- First gear of a servo's reduction, fixed on the motor shaft.
- Shaft: 1.5 mm across, with a flat 0.6 mm from its axis over the last 2.5 mm. Datum is the foot of that flat.
- Mating wheel: aluminium, 47 teeth, module 0.3, 20°, profile shift −0.4, axis 8.55 mm away, teeth from 1.1 to 2.3 mm above the datum. It is lowered into mesh from above.
- A fixed hood leaves a bore of 4.3 mm round the shaft, closed 2.8 mm above the datum.
- Torque 11.6 mN·m at stall; up to 16,000 rpm, reversing constantly.
- 30,000 a year.

The axis distance leaves a pitch radius of 8.55 − 7.05 = 1.5 mm, which is 10 teeth. The tooth force is only 11.6 / 1.5 = 7.7 N, so brass is strong enough. It is turned from bar, broached and hobbed.

So few teeth would be undercut. A profile shift of +0.4 largely avoids that and matches the wheel's −0.4. It also leaves 0.5 mm of metal between bore and tooth roots, where an unshifted pinion would have 0.38 mm. The tips are 3.84 mm across, 0.23 mm clear of the hood.

The D-shaped bore is 0.015 mm under the shaft: the press fit holds the pinion in place and the flat takes the reversing torque. Its length of 2.5 mm uses the whole flat. The lower mouth is countersunk for the shaft, and the upper tooth ends are chamfered so that the wheel slips into mesh.

The part in CadQuery (millimetres):

```python
"""Motor pinion."""

import math
import cadquery as cq

SIDES = (-1, 1)
LEAD_IN = 0.3


class Gear:
    def __init__(self, module, teeth, shift, backlash=0.02):
        self.module = module
        self.teeth = teeth
        self.shift = shift
        self.backlash = backlash

    @property
    def pitch_r(self):
        return self.module * self.teeth / 2

    @property
    def tip_r(self):
        return self.pitch_r + self.module * (1 + self.shift)

    @property
    def root_r(self):
        return self.pitch_r - self.module * (1.25 - self.shift)


MOTOR_PINION = Gear(0.3, 10, 0.4)
PRESSURE_ANGLE = 20
EDGE_BREAK = 0.2
MOTOR_PINION_L = 2.5
MOTOR_PINION_GRIP = 0.015
MOTOR_SHAFT_D = 1.5
MOTOR_FLAT = 0.6


def polar(radius, degrees):
    return radius * math.cos(math.radians(degrees)), radius * math.sin(math.radians(degrees))


def d_shape(d, flat):
    """A circle with one flat, which lies on +x."""
    half = math.sqrt((d / 2) ** 2 - flat**2)
    return cq.Workplane("XY").moveTo(flat, -half).lineTo(flat, half).threePointArc((-d / 2, 0), (flat, -half)).close()


def flank_angle(gear, r):
    """Half the angle, in degrees, that an involute tooth takes up at radius r."""
    alpha = math.radians(PRESSURE_ANGLE)
    at_r = math.acos(min(1, gear.pitch_r * math.cos(alpha) / r))
    thickness = gear.module * (math.pi / 2 + 2 * gear.shift * math.tan(alpha)) - gear.backlash
    return math.degrees(thickness / 2 / gear.pitch_r + math.tan(alpha) - alpha - math.tan(at_r) + at_r)


def teeth(gear):
    """The outline of a spur gear, with a tooth on +x."""
    tip_r, root_r = gear.tip_r, gear.root_r
    start_r = max(root_r, gear.pitch_r * math.cos(math.radians(PRESSURE_ANGLE)))
    radii = [start_r + (tip_r - start_r) * share for share in (0, 0.15, 0.4, 0.7, 1)]
    pitch, foot = 360 / gear.teeth, flank_angle(gear, root_r)
    outline = cq.Workplane("XY").moveTo(*polar(root_r, -foot))
    for middle in (k * pitch for k in range(gear.teeth)):
        rising, falling = ([polar(r, middle + i * flank_angle(gear, r)) for r in radii] for i in SIDES)
        if start_r > root_r:
            outline = outline.lineTo(*rising[0])
        outline = (
            outline.spline(rising[1:], includeCurrent=True)
            .threePointArc(polar(tip_r, middle), falling[-1])
            .spline(falling[-2::-1], includeCurrent=True)
        )
        if start_r > root_r:
            outline = outline.lineTo(*polar(root_r, middle + foot))
        outline = outline.threePointArc(polar(root_r, middle + pitch / 2), polar(root_r, middle + pitch - foot))
    return outline.close()


def tooth_ends(radius, z, way):
    """What a lead-in takes off the teeth that end at z and face that way along the axis."""
    return (
        cq.Workplane("XZ")
        .polyline([(radius + LEAD_IN, z - way * 2 * LEAD_IN), (radius + LEAD_IN, z), (radius - LEAD_IN, z)])
        .close()
        .revolve(360, (0, 0), (0, 1))
    )


def motor_pinion_hole():
    """A D-shaped hole for the flat of the motor shaft."""
    return d_shape(MOTOR_SHAFT_D - MOTOR_PINION_GRIP, MOTOR_FLAT - MOTOR_PINION_GRIP / 2)


bore_mouth = cq.Solid.makeCone(MOTOR_SHAFT_D / 2 + EDGE_BREAK, 0, MOTOR_SHAFT_D / 2 + EDGE_BREAK)

result = (
    teeth(MOTOR_PINION)
    .extrude(MOTOR_PINION_L)
    .cut(tooth_ends(MOTOR_PINION.tip_r, MOTOR_PINION_L, 1))
    .cut(motor_pinion_hole().extrude(MOTOR_PINION_L))
    .cut(cq.Workplane(obj=bore_mouth))
)
```
